The hand crank of a radial drill turns a worm; this wheel passes the motion on to the pinion that lifts the arm. The pair must also hold the arm when the crank is let go.

The worm is hardened and polished: one right-hand start, pressure angle 20 degrees, pitch diameter 23 mm, axial pitch 6.31 mm, 27 mm over the tips. It crosses the wheel's axis at 90 degrees, 33.58 mm above it. One turn of the worm is to lift the arm 4 mm; the pinion moves it 88.3 mm a turn.

The wheel sits on the pinion's steel hexagon, 21.05 mm across flats. Counted along the axis from the middle of the lift rack, the worm lies at 22.5 mm, the rack's side at 14 mm and the gear box's cheek at 31.6 mm. The column passes 26.9 mm from the wheel's axis.

Torque is 33.7 N m, mostly at rest. An oiler sits over the worm. Our gear hobber feeds only along the work's axis. Make 200 a year.

88.3 / 4 gives 22 teeth, and a pitch radius of 22.1 mm. The teeth must therefore pass 33.7 N m / 22.1 mm = 1530 N. Straight teeth would meet the worm at little more than a point, so these wrap round it and touch along lines across the rim. I estimate 450 to 500 MPa of contact pressure, still to be tested for wear.

Aluminium bronze runs well against a hardened, polished worm and is strong enough for that pressure. The blank is turned with its throat. Cutting wrapped teeth on a hobber needs radial feed, which ours lacks, so they are cut on the five-axis mill.

The worm climbs 6.31 mm in π x 23 mm, a lead angle of 5.0 degrees. It holds the arm while friction stays above 0.087 x cos 20° = 0.082. Oiled bronze on polished steel gives about 0.1 at rest, so it should hold, but with little to spare, and shaking can make it creep. The hold must be tested at 33.7 N m, oiled and run in, before the machine is released.

The rim is 16 mm wide, about all that fits: 0.5 mm remains to the rack and 1.1 mm to the cheek. The outside is 50 mm, which clears the column by 1.9 mm.

The bore is a broached 21 mm hexagon, 0.05 mm tighter than its seat, so the wheel is pressed on and cannot rock. About 7 mm of bronze is left between its corners and the tooth roots.

The part in CadQuery (millimetres):

```python
"""Lift wheel. Its teeth wrap the worm, and bear on it along lines across the whole rim.
Origin on the wheel's axis, in the middle of the rim: 22.5 mm from the middle of the lift rack."""

from math import asin, atan2, cos, degrees, hypot, pi, radians, sin, sqrt, tan
import cadquery as cq

MODULE, PRESSURE_ANGLE, BACKLASH = 2, 20, 0.15  # gears and racks
LIFT_HELIX = 5
WHEEL_TEETH = 22
LIFT_WHEEL_D = 50
LIFT_WHEEL_W = 16
LIFT_HEXAGON = 21
LIFT_PITCH = pi * MODULE / cos(radians(LIFT_HELIX))
LIFT_WHEEL_R = WHEEL_TEETH * LIFT_PITCH / (2 * pi)
WORM_D = 23


def polar(r, angle):
    return (r * cos(radians(angle)), r * sin(radians(angle)))


def hexagon(flats, height):
    return cq.Workplane("XY").polygon(6, 2 * flats / sqrt(3)).extrude(height, both=True)


def wheel_gap(z):
    """The gap that the worm's thread rolls out of the wheel, in the section at z. The worm lies along x, on the +y side."""
    r, centres, tip_r, lead, lean = LIFT_WHEEL_R, LIFT_WHEEL_R + WORM_D / 2, WORM_D / 2 + 1.25 * MODULE, LIFT_PITCH / (2 * pi), tan(radians(PRESSURE_ANGLE))
    root, top, slant = centres - sqrt(tip_r ** 2 - z ** 2), r + 1.25 * MODULE, cos(radians(LIFT_HELIX))

    def touch(h, side):
        """Where the thread's flank, at the height h over the wheel's axis, meets the tooth, as radius and angle."""
        reach = hypot(centres - h, z)
        place = side * ((pi * MODULE / 4 - (reach - WORM_D / 2) * lean) / slant + BACKLASH / 2) - lead * asin(z / reach)
        along = (r - h) / (side * lean / slant * (centres - h) / reach - lead * z / reach ** 2)
        return hypot(along, h), degrees(atan2(h, along) + (along - place) / r)

    flanks = [[touch(root + (top - root) * (k + 1) / 6, side) for k in range(6)] for side in (-1, 1)]
    left, right = ([polar(root, flank[0][1]), *[polar(*p) for p in flank]] for flank in flanks)
    return (
        cq.Workplane("XY", origin=(0, 0, z))
        .moveTo(*left[0])
        .lineTo(*left[1])
        .spline(left[2:], includeCurrent=True)
        .lineTo(*right[-1])
        .spline(right[-2:0:-1], includeCurrent=True)
        .lineTo(*right[0])
        .close()
        .val()
    )


def lift_wheel_blank():
    """The rim is hollowed to the worm's core."""
    core = cq.Solid.makeTorus(LIFT_WHEEL_R + WORM_D / 2, WORM_D / 2 - MODULE)
    return cq.Workplane("XY").cylinder(LIFT_WHEEL_W, LIFT_WHEEL_D / 2).cut(cq.Workplane(obj=core))


gap = cq.Solid.makeLoft([wheel_gap(k * (LIFT_WHEEL_W + 0.5) / 6) for k in range(-3, 4)])
gaps = cq.Workplane("XY").polarArray(0, 0, 360, WHEEL_TEETH).eachpoint(lambda loc: gap.moved(loc))
wheel = lift_wheel_blank().cut(gaps).cut(hexagon(LIFT_HEXAGON, LIFT_WHEEL_W))

result = wheel
```
